If a centrifuge bucket breaks loose, the rotor drags its rubber-mounted motor sideways with 41 kN, acting 133 mm above the chamber floor. We need a plate round the motor that takes this blow and keeps the motor's 194 mm mounting plate from rising.

Measure from the motor axis and the floor's top face, angles anticlockwise from the right. The floor is 4 mm S235 and has a 198 mm opening and eight M6 threads on radius 108, every 45° from 0°. A plastic ring lines the plate: its spigot is 146 mm across, its flange lies on top, and three M5 screws enter it from below on radius 81 at 90°, 210° and 330°. A sensor lead rises on radius 79 at 270° and must not touch steel; its plug needs 9.5 mm.

For motor changes the plate lifts through a 235 mm bore, worked from above. Condensation is possible. 600 a year.

The blow comes from the side, so a flat ring carries it without any bends. I cut it by laser from 6 mm S235 and zinc-plate it against condensation.

Eight 6.4 mm holes take M6 screws from above. Shared evenly, 41 kN gives 41,000 / (8 × 6 × 6) = 142 MPa where the screws bear on the plate, against a yield of 235. The 4 mm floor is the weaker side: there it is 41,000 / (8 × 6 × 4) = 214 MPa, and yield is reached at 45 kN.  Because the bucket pulls 133 mm above the floor, the real load is higher than 41 kN and must be tested. The 10% in hand is too little for that, so eight screws as drawn are not enough: plate and floor must change to sixteen on the same radius, every 22.5°. The floor then sees 41,000 / (16 × 6 × 4) = 107 MPa and yields at 90 kN; the test is still needed.

The outside is 234 mm, so the plate lifts through the 235 mm bore. The inside is 146.4 mm, which gives the lining's spigot 0.2 mm a side and overlaps the motor's mounting plate by almost 24 mm, except at the notch.

At 270° a notch 19 mm wide reaches out to radius 88. It keeps the steel clear of the sensor's lead and lets the plug through.

CAD program (build123d, mm):

```python
"""Stop plate."""

from math import cos, radians, sin
from build123d import *

STOP_R, STOP_T, STOP_SCREW_R, STOP_SCREWS = 117, 6, 108, range(0, 360, 45)
RING_SPIGOT = 73
RING_SCREWS = (90, 210, 330)
RING_SCREW_R = 81
LEAD_HOLE = 9.5
CUT = Mode.SUBTRACT


def polar(radius, angle):
    return radius * cos(radians(angle)), radius * sin(radians(angle))


with BuildPart() as part:
    with BuildSketch():
        Circle(STOP_R)
        Circle(RING_SPIGOT + 0.2, mode=CUT)
        with Locations((0, -RING_SPIGOT)):  # room round the rotor sensor's lead
            RectangleRounded(2 * LEAD_HOLE, 30, 5, mode=CUT)
        for d, radius, angles in ((6.4, STOP_SCREW_R, STOP_SCREWS), (5.5, RING_SCREW_R, RING_SCREWS)):
            with Locations([polar(radius, a) for a in angles]):
                Circle(d / 2, mode=CUT)
    extrude(amount=STOP_T)

result = part.part
```
